This half of a pluggable optical module's housing carries its contents and holds it in its cage; 20,000 a year, case up to 70 °C. In mm from mid-plane (x), the other half's rear edge (y), 1.3 behind this one's, and the opposite, heat-sink face (z), the body is 41.5 wide, 12.4 high and 107.5 long, its head 42.5 wide from y 91.5, and the other half meets it at z 4.2. It locates a 1 thick board with its top at z 8.8, pressed upward behind three chips; a plug 31.6 wide with a 0.7 high rib at y 15.7 to 16.7, pushed forward with 80 N; a laser carrier 12.6 x 21.4 at (7.8, 75.4) on z 10.4; an LC receptacle 12.8 wide, hung from z 11.7; slider arms 0.4 thick at x ±19.3; and a bail on 1.5 pivots at y 106.2, z 7.8. It also takes a 0.8 thick cover over the laser, a fibre tray on 1.3 pegs at (±17.1, 71.3), a shielding ring round the receptacle at y 104.7, and the slider's two return springs, 1.6 across, at x ±19.95, z 11.4. Cage tabs reaching up to z 9.8 push it rearward with 90 N at y 68.6.

The shell needs many pockets, posts and seats in true position to each other, so it is one A380 die-casting with slides for both flanks and the front, milled, drilled, tapped and nickel-plated.

- The roof over the room inside is mostly 1.4 thick.
- Square shoulders at y 68.6 are 0.95 deep after a 0.3 broken edge. With all 90 N on one side, and only on the 2.2 between the arm's channel and z 9.8, they bear 43 MPa.
- The plug's rib meets the front of its groove: 80 / (31.6 x 0.7) = 3.6 MPa.
- Six ledges and seven posts reach down to z 8.8 and back the board where the chips press.
- The laser's carrier nests 0.6 deep in a ledge, round a 9 x 15 window.
- Each pivot has a reamed seat 2 deep, which takes bending off the thread.
- Cored walls have 3 degrees of draft, the mouth's 2. The receptacle's bay, up to 9.7 deep, and the ring's groove in it are drawn straight and would drag on the core. The casting needs 3 degrees in the bay too, inside the drawn faces, which leaves up to 0.5 a side; the bay is then milled to size. The groove is left out of the casting and milled from the solid: over its depth of 8.3, such draft would thin the core's 1.2 wide rib to 0.3.

The part in CadQuery (millimetres):

```python
"""Bottom shell. The labelled half, which carries board, laser, ports and latch."""

from math import radians, tan
import cadquery as cq

FLANK, HEIGHT, LENGTH = 20.75, 12.4, 107.5
HEAD_FLANK = 21.25
HEAD_TOP = 14
HEAD_Y, COLLAR_Y = 91.5, 95.5
GAP = 0.1  # play between cast faces, and round the slider
DRAFT = 3  # cored walls
CHEEK_DRAFT = 2  # inside of cheeks
EDGE = 0.3  # broken edges
SIDES = (-1, 1)
SEAM = 2
RIM = 4.2
SKIRT_TOP = 7.5
REBATE_X = 19.5
CHEEK_Y, CHEEK_KNEE, CHEEK_TOP_Y, CHEEK_R = 1.3, 4.6, 5, 1
MOUTH_Y = 14.5
WAIST_X = 20.7  # flanks under the slider
FRONT_WALL = 1.3
CEILING = 11
WALL_X = 17.8
NECK_X = 16.3
NECK_Y = 23.5
BAY_X = 17.6
ROOM_END = 103.2
SIDE_BOSS_X = 15.7
ROOM_CORNER = (14.3, 101.3)
BOSS_R, CORNER_R, ROOT_R = 1.9, 0.9, 0.5
BOARD_PADS_Y, BOARD_PAD = (28, 46, 60), (16.4, 3)
RING_GROOVE = (1.2, 0.8)
RING_Y = 104.7
NOTCH_Y, SHOULDER_Y, RAMP_Y, POCKET_Y, POCKET_TOP = 64.6, 68.6, 70.4, 75, 9.8
SHOULDER_LEAD = (1.5, 0.8)  # lead-in, long and deep
CHANNEL_X, CHANNEL_TOP = 19, SKIRT_TOP + GAP
STRIP = 0.4
DECK = HEAD_TOP - STRIP - GAP
LANCE_Y = (97.7, 99)
GUARD_ROOM = (106.6, 12.1)
SPRING_D = 1.6
SPRING_FREE = 8.6
SPRING_X = 19.95
SPRING_Z = 11.4
SPRING_SEAT = 105.6
PIVOT_Y = 106.2
PIVOT_Z = 7.8
PIVOT_D = 1.5
HUB_R = 1.55
SWING = 70  # until the bar stands before the ports
DIMPLE_AT, DIMPLE_TOP, DIMPLE_H = (-4, 0.25), 1, 0.2  # clicks into a pit of the shell, shut and open
M16, M16_CORE, M16_CLEAR, M12, M12_CORE, M12_CLEAR = 1.6, 1.25, 1.8, 1.2, 0.95, 1.3
COUNTERBORE = 2.8
MID_SCREWS, MID_SEAT = [(-9.6, 75.4), (17.3, 75.4)], 11.3
HEAD_SCREWS, HEAD_SEAT = [(-16.8, 102.2), (16.8, 102.2)], 11.8
REAR_SCREWS = [(-17.8, 21.9), (17.8, 21.9)]
TRAY_PEGS, PORT_SCREWS, BOARD_SCREW = [(-17.1, 71.3), (17.1, 71.3)], [(-6.1, 94), (6.1, 94)], (0, 59.9)
TAP_DEPTH = 3.6
PIVOT_TAP = 4.1
PIVOT_DRILL = 4.6
PIVOT_SEAT = 2
COVER_AT, COVER, COVER_T, COVER_PITCH = (7.8, 75.4), (15.3, 21.7), 0.8, (13.3, 17.3)
COVER_R = 1
COVER_EAR = 1.45
COVER_NOTCH = (1.1, 2.6)
COVER_GAP = 0.15
COVER_HOLES = [(i * COVER_PITCH[0] / 2, j * COVER_PITCH[1] / 2) for i in SIDES for j in SIDES]
COVER_SCREWS = [(COVER_AT[0] + x, COVER_AT[1] + y) for x, y in COVER_HOLES]
LEDGE_Z, LASER_WINDOW, LASER_NEST = 10.4, (9, 15), 0.6
LASER_PLATE = (12.6, 21.4, 1.9)
LABEL_Y = 37.4
LABEL_RECESS = (39.2, 17.2, 1.5)
LABEL_T = 0.1
BOARD_Z = 7.8
BOARD_T = 1
BOARD_TOP = BOARD_Z + BOARD_T
DSP_AT = (7, 33.5)
ENGINE_AT = (-10, 41.5)
CONVERTER_AT = (12, 48)
BOARD_POST_R, POST_SPREAD = 1.2, 6  # posts back each chip against its thermal pad
BOARD_POSTS = [*[(DSP_AT[0] + i * POST_SPREAD, DSP_AT[1] + j * POST_SPREAD) for i in SIDES for j in SIDES],
               *[(ENGINE_AT[0], ENGINE_AT[1] + j * POST_SPREAD) for j in SIDES], (CONVERTER_AT[0] - POST_SPREAD, CONVERTER_AT[1])]
PLUG_X, PLUG_Z = 15.8, BOARD_Z + BOARD_T / 2
PLUG_Y = (11.2, 17.9)
PLUG_T = 2.8
PLUG_RIB_Y, PLUG_RIB = (15.7, 16.7), 0.7
LC_Y = 111.6
LC_Z = 8.55
LC_WIDTH, LC_TOP, LC_BOTTOM, LC_LENGTH = 12.8, 3.15, -5.15, 13.3
LC_TAIL, LC_TAIL_Y, LC_SEAT = (15.6, 1.5), 92.3 - LC_Y, LC_Z + LC_TOP  # screwed flat on the bottom shell
LC_CATCH = 1.5
STUB_Y = LC_Y - LC_CATCH - 9.9  # optical reference plane
TRAY_T = 1
TRAY_EAR = (17.85, 2.4)
EAR_Z = RIM + GAP


def block(x0, x1, y0, y1, z0, z1):
    """A box between three pairs of coordinates."""
    centre = ((x0 + x1) / 2, (y0 + y1) / 2, (z0 + z1) / 2)
    return cq.Workplane(origin=centre).box(abs(x1 - x0), abs(y1 - y0), abs(z1 - z0))


def rounded(at, z, width, length, radius, height):
    """A plate with round corners, which rises from z, or hangs from it if height is negative."""
    return cq.Workplane(origin=(*at, z)).rect(width, length).extrude(height).edges("|Z").fillet(radius)


def pad(x0, x1, y0, y1, z):
    """A drafted pad, which widens from z to the ceiling."""
    width, length, high = abs(x1 - x0), abs(y1 - y0), CEILING - z
    grow = high * tan(radians(DRAFT))
    return (cq.Workplane(origin=((x0 + x1) / 2, (y0 + y1) / 2, z)).rect(width, length)
            .workplane(offset=high).rect(width + 2 * grow, length + 2 * grow).loft())


def bore(places, z, d, depth):
    """Holes from z upward, or downward if depth is negative."""
    return cq.Workplane(origin=(0, 0, z)).pushPoints(places).circle(d / 2).extrude(depth)


def plug_gateway(top, play=0):
    """The drafted opening in the rear wall that the plug and the other shell's saddle fill, in x and z."""
    foot, head = [PLUG_X + play + (PLUG_Z + PLUG_T / 2 - z) * tan(radians(DRAFT)) for z in (RIM, top)]
    return [(-foot, RIM), (foot, RIM), (head, top), (-head, top)]


def room_plan(wall, rear, corner):
    """The room inside a shell, round the bosses of the shell screws."""
    (x, y), screw_y = corner, MID_SCREWS[1][1]
    return [(wall, rear), (wall, screw_y - BOSS_R), (SIDE_BOSS_X, screw_y - BOSS_R),
            (SIDE_BOSS_X, screw_y + BOSS_R), (wall, screw_y + BOSS_R), (wall, y + x - wall), (x, y), (x, ROOM_END),
            (-x, ROOM_END), (-x, y), (-wall, y + x - wall), (-wall, rear)]


def ring_groove():
    width, depth = RING_GROOVE
    return block(-LC_WIDTH / 2 - depth, LC_WIDTH / 2 + depth, RING_Y - width / 2, RING_Y + width / 2,
                 LC_Z + LC_BOTTOM - depth, LC_SEAT + depth)


def dimple(x, swing=0, grow=0):
    """The detent's cone, which points inward from a face at x; measured from the pivot."""
    top, high = DIMPLE_TOP / 2 + grow, DIMPLE_H + grow
    cone = cq.Solid.makeCone(top, top + high, high, cq.Vector(x - high, *DIMPLE_AT), cq.Vector(1, 0, 0))
    return cq.Workplane(obj=cone).rotate((0, 0, 0), (1, 0, 0), swing)


def cover_outline(depth, grow=0):
    plate = rounded((0, 0), 0, COVER[0] + 2 * grow, COVER[1] + 2 * grow, COVER_R + grow, -depth)
    ears = cq.Workplane().pushPoints(COVER_HOLES).circle(COVER_EAR + grow).extrude(-depth)
    notch = rounded((-COVER[0] / 2, 0), 0, 2 * (COVER_NOTCH[0] - grow), COVER_NOTCH[1] - 2 * grow, 0.5 - grow, -depth)
    return plate.union(ears).cut(notch)


def laser_outline(depth, grow=0):
    plate = cq.Workplane().rect(LASER_PLATE[0] + 2 * grow, LASER_PLATE[1] + 2 * grow).extrude(-depth)
    return plate.union(cq.Workplane().pushPoints(COVER_HOLES).circle(M12 + grow).extrude(-depth))


apron, wall = LENGTH - FRONT_WALL, REBATE_X + GAP
shell = (
    cq.Workplane("YZ")
    .polyline([(CHEEK_Y, SEAM), (SHOULDER_Y, SEAM), (SHOULDER_Y, RIM), (apron, RIM), (apron, SEAM), (LENGTH, SEAM),
               (LENGTH, DECK), (HEAD_Y, DECK), (HEAD_Y, HEIGHT), (CHEEK_TOP_Y, HEIGHT), (CHEEK_Y, CHEEK_KNEE)])
    .close()
    .extrude(FLANK, both=True)
    .edges(cq.selectors.NearestToPointSelector((0, CHEEK_TOP_Y, HEIGHT))).fillet(CHEEK_R)
)
shell = shell.edges("|Y").filter(lambda e: abs(e.Center().z - HEIGHT) < GAP / 10).chamfer(EDGE)
shell = shell.edges("|Y and >Z").chamfer(2 * EDGE)
collar = block(-HEAD_FLANK, HEAD_FLANK, HEAD_Y, COLLAR_Y, CHANNEL_TOP, HEAD_TOP)
shell = shell.union(collar.edges("|Y and >Z").chamfer(EDGE / 2))

# The mouth between the cheeks, with its lead-in, and the room for the other shell's rim
shell = shell.cut(block(-wall, wall, 0, SHOULDER_Y, SEAM, RIM))
mouth_end = MOUTH_Y + EDGE
mouth = cq.Workplane(origin=(0, mouth_end / 2 - 1, RIM)).rect(2 * wall, mouth_end + 2)
shell = shell.cut(mouth.extrude(HEIGHT - RIM, taper=CHEEK_DRAFT))
lead = (
    cq.Workplane(origin=(0, mouth_end / 2 - 1, HEIGHT)).rect(2 * wall, mouth_end + 2)
    .workplane(offset=-2 * EDGE).rect(2 * wall - 4 * EDGE, mouth_end + 2 - 4 * EDGE)
    .loft()
)
shell = shell.cut(lead)

# The room inside, and what stands in it
plan = room_plan(WALL_X, NECK_Y, ROOM_CORNER)
plan += [(-NECK_X, NECK_Y), (-NECK_X, PLUG_Y[1]), (NECK_X, PLUG_Y[1]), (NECK_X, NECK_Y)]
floor = cq.Face.makeFromWires(cq.Wire.makePolygon([cq.Vector(x, y, RIM) for x, y in plan], close=True))


def at_neck(v):
    return abs(v.Y - NECK_Y) < GAP and abs(v.X) < NECK_X + GAP


floor = floor.fillet2D(CORNER_R, [v for v in floor.Vertices() if not at_neck(v)])
floor = floor.fillet2D(ROOT_R, [v for v in floor.Vertices() if at_neck(v)])
foot = floor.outerWire()
head = foot.offset2D(-(CEILING - RIM) * tan(radians(DRAFT)), "intersection")[0]
head = head.moved(cq.Location(cq.Vector(0, 0, CEILING - RIM)))
boss = cq.Workplane(origin=(*MID_SCREWS[0], RIM)).circle(BOSS_R).extrude(CEILING - RIM, taper=-DRAFT)
cored = cq.Workplane(obj=cq.Solid.makeLoft([foot, head])).cut(boss)
shell = shell.cut(cored.faces(">Z").edges().fillet(ROOT_R))

posts = cq.Workplane(origin=(0, 0, BOARD_TOP))
shell = shell.union(posts.pushPoints([BOARD_SCREW]).circle(BOSS_R).extrude(CEILING - BOARD_TOP, taper=-DRAFT))
shell = shell.union(posts.pushPoints(BOARD_POSTS).circle(BOARD_POST_R).extrude(CEILING - BOARD_TOP, taper=-DRAFT))
for s in SIDES:
    for y in BOARD_PADS_Y:
        shell = shell.union(pad(s * BOARD_PAD[0], s * WALL_X, y - BOARD_PAD[1] / 2, y + BOARD_PAD[1] / 2, BOARD_TOP))
peg_y, ear = TRAY_PEGS[0][1], TRAY_EAR[1] / 2 + 2 * GAP
for s in SIDES:
    shell = shell.union(pad(s * (SIDE_BOSS_X + 2 * GAP), s * WALL_X, peg_y - ear, MID_SCREWS[1][1], EAR_Z + TRAY_T))
    shell = shell.cut(block(s * BAY_X, s * (TRAY_EAR[0] + 1.5 * GAP), peg_y - ear, peg_y + ear, RIM, EAR_Z + TRAY_T))

# Seats of plug and receptacle, grooved for rib and ring; the rib bears on its groove's front
seat, half = PLUG_Z + PLUG_T / 2, PLUG_X + GAP
gateway = cq.Workplane("XZ", origin=(0, PLUG_Y[0], 0)).polyline(plug_gateway(seat, GAP)).close()
shell = (
    shell.cut(gateway.extrude(PLUG_Y[0] - PLUG_Y[1] - 1))
    .cut(block(-half, half, PLUG_RIB_Y[0] - GAP / 2, PLUG_RIB_Y[1], seat, seat + PLUG_RIB + GAP))
    .cut(block(-LC_WIDTH / 2 - GAP, LC_WIDTH / 2 + GAP, LC_Y - LC_LENGTH, LENGTH, SEAM, LC_SEAT))
    .cut(block(-LC_TAIL[0] / 2 - EDGE, LC_TAIL[0] / 2 + EDGE, LC_Y + LC_TAIL_Y - 2 * GAP, STUB_Y, CEILING, LC_SEAT))
    .cut(ring_groove())
)

for s in SIDES:
    # Latch pocket: a slot before the shoulder, a ramp, a lead-in, and a broken edge over which the lifted tab slides
    shell = shell.cut(block(s * REBATE_X, s * FLANK, SHOULDER_Y, RAMP_Y, RIM, HEIGHT))
    ramp = [(s * REBATE_X, RAMP_Y), (s * FLANK, RAMP_Y), (s * FLANK, POCKET_Y)]
    shell = shell.cut(cq.Workplane(origin=(0, 0, RIM)).polyline(ramp).close().extrude(POCKET_TOP - RIM))
    lead = [(SHOULDER_Y - SHOULDER_LEAD[0], HEIGHT), (SHOULDER_Y, HEIGHT), (SHOULDER_Y, HEIGHT - SHOULDER_LEAD[1])]
    shell = shell.cut(cq.Workplane("YZ", origin=(s * REBATE_X, 0, 0)).polyline(lead).close().extrude(s * 2))
    broken = [(s * FLANK, SHOULDER_Y - EDGE), (s * FLANK, SHOULDER_Y), (s * (FLANK - EDGE), SHOULDER_Y)]
    shell = shell.cut(cq.Workplane(origin=(0, 0, SEAM)).polyline(broken).close().extrude(HEIGHT - SEAM))
    shell = shell.cut(block(s * WAIST_X, s * FLANK, COLLAR_Y, LENGTH, SEAM, DECK))
    # Channel of the arm; recesses of the bail's paddle and the slider's guard; a closed pocket for the return spring,
    # with room for the slider's tab that bears on it to swing in
    inner, outer = s * CHANNEL_X, s * (CHANNEL_X + 3)
    channel = block(inner, outer, NOTCH_Y, LENGTH, RIM, CHANNEL_TOP).edges("|X and <Y and >Z").fillet(ROOT_R)
    y, roof = GUARD_ROOM
    guard = [(y, RIM), (LENGTH, RIM), (LENGTH, roof + EDGE), (LENGTH - EDGE, roof), (y, roof)]
    shell = (
        shell.cut(channel)
        .cut(block(inner, outer, apron, LENGTH, SEAM, RIM))
        .cut(block(inner, outer, LANCE_Y[0] - EDGE, LENGTH, RIM, PIVOT_Z + HUB_R + 1.5 * GAP))
        .cut(cq.Workplane("YZ", origin=(inner, 0, 0)).polyline(guard).close().extrude(s * 3))
        .cut(block(inner, outer, SPRING_SEAT - SPRING_FREE - GAP, SPRING_SEAT,
                   SPRING_Z - SPRING_D / 2 - GAP, SPRING_Z + SPRING_D / 2 + GAP))
        .cut(block(inner, outer, LANCE_Y[0] - EDGE, LANCE_Y[1] + EDGE, RIM, SPRING_Z))
        .cut(block(s * (SPRING_X + GAP), s * FLANK, LANCE_Y[1], SPRING_SEAT, RIM, SPRING_Z))
    )
for swing in 0, SWING:
    pit = dimple(CHANNEL_X, swing, GAP / 4).translate((0, PIVOT_Y, PIVOT_Z))
    shell = shell.cut(pit).cut(pit.mirror("YZ"))

# Label recess; the cover's recess, with a window to the laser's test pads, and a ledge in which the laser nests
shell = (
    shell.cut(rounded((0, LABEL_Y), HEIGHT, *LABEL_RECESS, -1.5 * LABEL_T))
    .union(rounded(COVER_AT, LEDGE_Z - LASER_NEST, 2 * (WALL_X - COVER_AT[0]), COVER[1] + 2, COVER_R,
                   CEILING - LEDGE_Z + LASER_NEST))
    .cut(laser_outline(LASER_NEST, GAP).translate((*COVER_AT, LEDGE_Z)))
    .cut(cover_outline(COVER_T, COVER_GAP).translate((*COVER_AT, HEIGHT)))
    .cut(rounded(COVER_AT, HEIGHT, *LASER_WINDOW, COVER_R, LEDGE_Z - HEIGHT))
)

shell = (
    shell.cut(bore(MID_SCREWS + HEAD_SCREWS, HEAD_TOP, M16_CLEAR, -HEIGHT))
    .cut(bore(MID_SCREWS, MID_SEAT, COUNTERBORE, HEIGHT))
    .cut(bore(HEAD_SCREWS, HEAD_SEAT, COUNTERBORE, HEIGHT))
    .cut(bore(COVER_SCREWS, HEIGHT, M12_CLEAR, LEDGE_Z - HEIGHT))
    .cut(bore(TRAY_PEGS + REAR_SCREWS, RIM, M16_CORE, HEIGHT))
    .cut(bore(REAR_SCREWS, RIM, M16, TAP_DEPTH))
    .cut(bore([BOARD_SCREW], BOARD_TOP, M16_CORE, HEIGHT))
    .cut(bore([BOARD_SCREW], BOARD_TOP, M16, HEIGHT - BOARD_TOP - 0.5))
    .cut(bore(PORT_SCREWS, LC_SEAT, M16, HEIGHT))
)
for s in SIDES:
    for d, depth in (PIVOT_D, PIVOT_SEAT), (M12, PIVOT_TAP), (M12_CORE, PIVOT_DRILL):
        pivot = cq.Workplane("YZ", origin=(s * CHANNEL_X, PIVOT_Y, PIVOT_Z)).circle(d / 2).extrude(-s * depth)
        shell = shell.cut(pivot)

result = shell
```
